- Tension bar between a die casting machine's fixed platen and the upright that carries its shot cylinder. Three of them take the recoil of each shot.
- Datum: the platen's rear face. The upright's front face is 1,290 mm away and parallel to it.
- At each end the bar screws into a round flange with an M64 x 4 thread, and the flange is bolted to the face. The top bar's flanges are 55 mm long, the lower bars' 65 mm. One design must serve all three places.
- The flanges alone should bear on the two faces.
- Recoil peaks at 310 kN. The top bar gets the largest share, 160 kN of pull, at every shot.
- The bars should stretch by no more than about 0.3 mm, as the plunger has to stay in line.
- Works in heat and spat metal beside the pouring place.
- 180 a year, three to a machine.

Each shot pulls on these bars, so fatigue in the threads matters more than plain strength. I turn them from tempered 42CrMo4 on a long lathe and paint them.

The shank is 70 mm. Under 160 kN it stretches 160,000 x 1,290 / (206,000 x 3,848) = 0.26 mm, inside the limit.

Each end has M64 x 4 with an undercut of 58 mm at its root, in which the thread runs out. That groove is the weakest section: 160,000 N / 2,642 mm² = 61 MPa. This is only the average over the section. Square corners would raise it seven times or more at every shot, and a fatigue crack would start there. So both corners at the root of each groove are rounded to 2 mm, which holds the peak to about 3 x 61 = 183 MPa. Tempered 42CrMo4 endures that.

The shank's shoulders lie 73 mm from the faces. The undercut starts at 65 mm, just where the longer flange ends, so both flange lengths fit the same bar and neither runs onto the shoulder.

The bar is 1,288 mm long and stays 1 mm clear of each face. A bar of the full length could touch first and hold the flanges off their seats.

The model, in CadQuery:

```python
"""Stay."""

import cadquery as cq

FIXED_T = 300
SUPPORT_X = 1590
STAY_D = 70
STAY_THREAD = 64
UNDERCUT_R = 2  # at both corners of an undercut's root, against fatigue


def relief(d, pitch, shoulder, way):
    """DIN 76 undercut of a thread that lies that way from its shoulder."""
    return (
        cq.Workplane("XY", origin=(0, 0, shoulder))
        .circle((d + 1) / 2)
        .circle((d - 1.5 * pitch) / 2)
        .extrude(way * 2 * pitch)
        .edges(cq.selectors.RadiusNthSelector(0))  # the ring's bore leaves the root
        .fillet(UNDERCUT_R)
    )


length = SUPPORT_X - FIXED_T
body = cq.Workplane("XY", origin=(0, 0, 73)).circle(STAY_D / 2).extrude(length - 2 * 73)
stay = (
    cq.Workplane("XY", origin=(0, 0, 1))
    .circle(STAY_THREAD / 2)
    .extrude(length - 2)
    .faces("<Z or >Z")
    .edges()
    .chamfer(3)
    .union(body)
    .cut(relief(STAY_THREAD, 4, 73, -1))
    .cut(relief(STAY_THREAD, 4, length - 73, 1))
)

result = stay
```
